Five bare spokes serve as the handwheel of an outdoor gate valve, and this hub joins them to the sleeve that drives the valve.

The datum is the sleeve's flat top. The sleeve is 71.92 mm across and has five M6 threads, 11 mm deep, evenly on a 60 mm circle. The valve's 36 mm stem rises through the middle. A fixed cover lies 4.5 mm below the datum and must not be touched.

The spokes are 12 mm round, spaced 72° apart, and rise outward at 30°. Their axes pass 15 mm above the datum at 45 mm radius, and their tips are at 190 mm radius, 168 mm further along the spoke. Two people's hands are not assumed: one person pulls on two of the spokes. The design torque is 200 N m, so a tip may see 200 / 0.38 = 526 N sideways.

Expect rain, and 300 hubs a year.

The spokes are to be welded in, so the hub is S355, which welds readily, turned from bar and painted after welding.

Above a straight rim 5 mm high, its outside is a cone that stands square to the spokes: 104 mm across at the bottom, 76 mm at the top, 27 mm above the sleeve. Each spoke therefore enters a straight drilled socket with an even rim for the weld. The sockets are 12.1 mm wide and 14 mm deep. Even without the weld, 526 N at the tip gives 6 × 526 × 175 / (12 × 14²) = 235 MPa at the socket's ends, below the steel's yield.

A recess 72.2 mm across and 2 mm deep centres the hub on the sleeve and still clears the cover by 2.5 mm. The 40 mm bore leaves 2 mm round the stem.

The five screw holes lie midway between the spokes, which keeps almost 11 mm of steel between hole and socket. Counterbores 11 mm deep sink the screw heads below the top, out of the way of hands.

The model, in FreeCAD:

```python
"""Handwheel hub."""

import FreeCAD as App
import Part
from FreeCAD import Vector
from math import cos, radians, sin, tan

SHAFT_BORE = 38
CLUTCH_D = 72
HUB_CIRCLE = 60
HUB_H = 27
HUB_GRIP = 16
SPOKES = 5
SPOKE_D = 12
SPOKE_RISE = 30
SPOKE_START = 9
SPOKE_ROOT = (45, 15)
SPOKE_DEPTH = 14
DOWN = Vector(0, 0, -1)


def polar(r, angle):
    return r * cos(radians(angle)), r * sin(radians(angle))


def circle_of(d, n, start=0):
    return [polar(d / 2, start + 360 * k / n) for k in range(n)]


def turned(outside, inside):
    """A solid about z. Both profiles rise, as (diameter, height)."""
    outline = outside + inside[::-1]
    points = [Vector(d / 2, 0, z) for d, z in outline]
    section = Part.Face(Part.makePolygon(points + points[:1]))
    return section.revolve(Vector(0, 0, 0), Vector(0, 0, 1), 360)


def plain(d, start, end):
    return [(d, start), (d, end)]


def bore(d, depth, position, direction=DOWN):
    return Part.makeCylinder(d / 2, depth, position, direction)


HUB_SCREWS = [Vector(x, y, HUB_H) for x, y in circle_of(HUB_CIRCLE, SPOKES, SPOKE_START + 180 / SPOKES)]
SPOKE_SEATS = [App.Placement(Vector(0, 0, 0), App.Rotation(Vector(0, 0, 1), SPOKE_START + 360 * k / SPOKES))
               * App.Placement(Vector(SPOKE_ROOT[0], 0, SPOKE_ROOT[1]), App.Rotation(Vector(0, 1, 0), 90 - SPOKE_RISE))
               for k in range(SPOKES)]
HUB_CONE = [(2 * (SPOKE_ROOT[0] + (SPOKE_ROOT[1] - z) * tan(radians(SPOKE_RISE))), z) for z in (3, HUB_H)]
HUB = ([(HUB_CONE[0][0], -2), *HUB_CONE], plain(CLUTCH_D + 0.2, -2, 0) + plain(SHAFT_BORE + 2, 0, HUB_H))

hub = turned(*HUB)
for seat in SPOKE_SEATS:
    hub = hub.cut(bore(SPOKE_D + 0.1, SPOKE_DEPTH, seat.Base, seat.Rotation.multVec(DOWN)))
for screw in HUB_SCREWS:
    hub = hub.cut(bore(11, HUB_H - HUB_GRIP, screw))
    hub = hub.cut(bore(6.6, HUB_H, screw))

result = hub
Part.show(result)
```
